Hold a small camera so that it looks straight down from a quadcopter's deck. Take the deck's top as z = 0, and y aft from the back of a bar above it. The bar has a gap 28.6 mm wide and 7 mm deep, with its ceiling at z = 5.3 and M1.6 threads above (±11, −3.5). The camera goes at (0, 5), with a body 9 x 9 x 4 mm and a barrel 8.5 mm in diameter and 6 mm long. It's glued in. The deck is 2.5 mm thick and notched from its front edge at y = −2.5. The notch is 18 mm wide to y = 9, then narrows to 12 mm and ends at y = 26. Flat camera cables run aft above it and shouldn't sag through. A plate crosses above the notch from y = 15.5 to 22.5, with its underside at z = 3. The yearly need is 200.

At 200 a year, a piece with a tapering boss and a fine pocket is cheapest printed in resin. Its flat top goes on the platform and also seats against the bar.

The body is 28 mm wide, for 0.3 mm of play on each side, and stays 1 mm above the deck. A boss tapers down through the notch to z = −3. The camera's square body seats above the taper in a 9.2 mm pocket, and only its barrel goes through. This keeps the boss small enough for the notch. The lens ends 2 mm below the boss, so the rim can't enter the picture, though the lens is exposed.

An 11 mm wide tail runs aft to y = 25 and closes the notch under the cables. Its top is at z = 2, to pass 1 mm under the plate. That is 3.3 mm below the body's flat top, so the tail is printed on supports. The screw heads sink into 1.4 mm pockets, so they don't stand out towards the deck.

The model, in OpenSCAD:

```openscad
// Flow bracket.

$fn = 96;
eps = 0.01;

SIDES = [1, -1];  // left, right
M16_HOLE = 1.8;
LEAD_IN = 0.5;
BAR_DEEP = 7;
BAR_HIGH = 14.5;
BRIDGE_HIGH = 5.3;
LENS_D = 8.5;
CAMERA_SIDE = 9;
PRINT_PLAY = 0.2;
BRACKET_SCREW_X = 11;
BRACKET_SCREW_Y = -3.5;
BRACKET_CORNERS = [[14, -BAR_DEEP, 1], [14, 0.5, 2], [8, 7, 4], [6, 12.5, 3]];
BRACKET_LOW = 1;
FLOW_Y = 5;
FLOW_BOSS_D = 15;
FLOW_TIP_D = 12;
FLOW_DROP = 3;
FLOW_SEAT = BRACKET_LOW;
TAIL_WIDE = 11;
TAIL_END = 25;
TAIL_LOW = -1.5;
TAIL_THICK = 3.5;
HEAD_POCKET_D = 3.6;
HEAD_POCKET_DEEP = 1.4;
DECK_ROUND = 0.6;
TIP_ROUND = 1;
ARC_STEPS = 24;

function whole(half) = concat(half,
    [for (i = [len(half) - 1 : -1 : 0]) [-half[i][0], half[i][1], half[i][2]]]);

// Outward normal of the edge from a to b, on a counterclockwise outline.
function normal(a, b) = [b[1] - a[1], a[0] - b[0]] / norm([b[0] - a[0], b[1] - a[1]]);

// Points of the outline with its [x, y, radius] corners rounded, drawn in by inset.
function outline(corners, inset = 0) = [
    for (i = [0 : len(corners) - 1])
        let (
            n = len(corners),
            c = corners[i],
            n0 = normal(corners[(i + n - 1) % n], c),
            n1 = normal(c, corners[(i + 1) % n]),
            turn = atan2(n0[0] * n1[1] - n0[1] * n1[0], n0 * n1),
            radius = sign(turn) * c[2],  // negative in an inner corner
            centre = [c[0], c[1]] - radius * (n0 + n1) / (1 + n0 * n1),
            start = atan2(n0[1], n0[0]) + (radius < 0 ? 180 : 0),
            reach = abs(radius) - sign(radius) * inset
        )
        for (k = [0 : ARC_STEPS])
            let (a = start + turn * k / ARC_STEPS)
            centre + reach * [cos(a), sin(a)]
];

// The deck, with its lower rim rounded.
module deck() {
    corners = whole(BRACKET_CORNERS);
    levels = concat(  // [inset, z]
        [for (k = [0 : ARC_STEPS])
            let (a = 90 * k / ARC_STEPS)
            [DECK_ROUND * (1 - sin(a)), BRACKET_LOW + DECK_ROUND * (1 - cos(a))]],
        [[0, BRIDGE_HIGH]]
    );
    n = len(corners) * (ARC_STEPS + 1);
    last = len(levels) - 1;
    polyhedron(
        points = [for (l = levels) for (p = outline(corners, l[0])) [p[0], p[1], l[1]]],
        faces = concat(
            [[for (i = [0 : n - 1]) i]],
            [for (j = [0 : last - 1]) for (i = [0 : n - 1])
                [j * n + i, (j + 1) * n + i, (j + 1) * n + (i + 1) % n]],
            [for (j = [0 : last - 1]) for (i = [0 : n - 1])
                [j * n + i, (j + 1) * n + (i + 1) % n, j * n + (i + 1) % n]],
            [[for (i = [n - 1 : -1 : 0]) last * n + i]]
        )
    );
}

// The tapered boss, with its tip rounded.
module flow_boss() {
    high = FLOW_DROP + 2 * BRACKET_LOW;
    slope = atan2(high, (FLOW_BOSS_D - FLOW_TIP_D) / 2);
    arc_x = FLOW_TIP_D / 2 - TIP_ROUND * tan(slope / 2);
    rotate_extrude()
        polygon(concat(
            [[0, 0]],
            [for (k = [0 : ARC_STEPS])
                let (a = -90 + slope * k / ARC_STEPS)
                [arc_x + TIP_ROUND * cos(a), TIP_ROUND * (1 + sin(a))]],
            [[FLOW_BOSS_D / 2, high], [0, high]]
        ));
}

module camera_pocket() {
    side = CAMERA_SIDE + PRINT_PLAY;
    translate([-side / 2, -side / 2, FLOW_SEAT])
        cube([side, side, BAR_HIGH]);
    translate([0, 0, BRIDGE_HIGH - LEAD_IN])
        linear_extrude(height = LEAD_IN + eps, scale = (side + 2 * (LEAD_IN + eps)) / side)
            square(side, center = true);
    translate([0, 0, -FLOW_DROP - 1])
        cylinder(d = LENS_D + PRINT_PLAY, h = FLOW_DROP + BRIDGE_HIGH + 2);
}

module screw_hole() {
    translate([0, 0, BRACKET_LOW - eps])
        cylinder(d = HEAD_POCKET_D, h = HEAD_POCKET_DEEP + eps);
    translate([0, 0, BRACKET_LOW - 1])
        cylinder(d = M16_HOLE, h = BRIDGE_HIGH - BRACKET_LOW + 2);
}

difference() {
    union() {
        deck();
        translate([0, FLOW_Y, -FLOW_DROP])
            flow_boss();
        // the tail closes the deck's notch under the flex cables
        translate([-TAIL_WIDE / 2, FLOW_Y, TAIL_LOW])
            cube([TAIL_WIDE, TAIL_END - FLOW_Y, TAIL_THICK]);
    }
    translate([0, FLOW_Y, 0])
        camera_pocket();
    for (s = SIDES)
        translate([s * BRACKET_SCREW_X, BRACKET_SCREW_Y, 0])
            screw_hole();
}
```
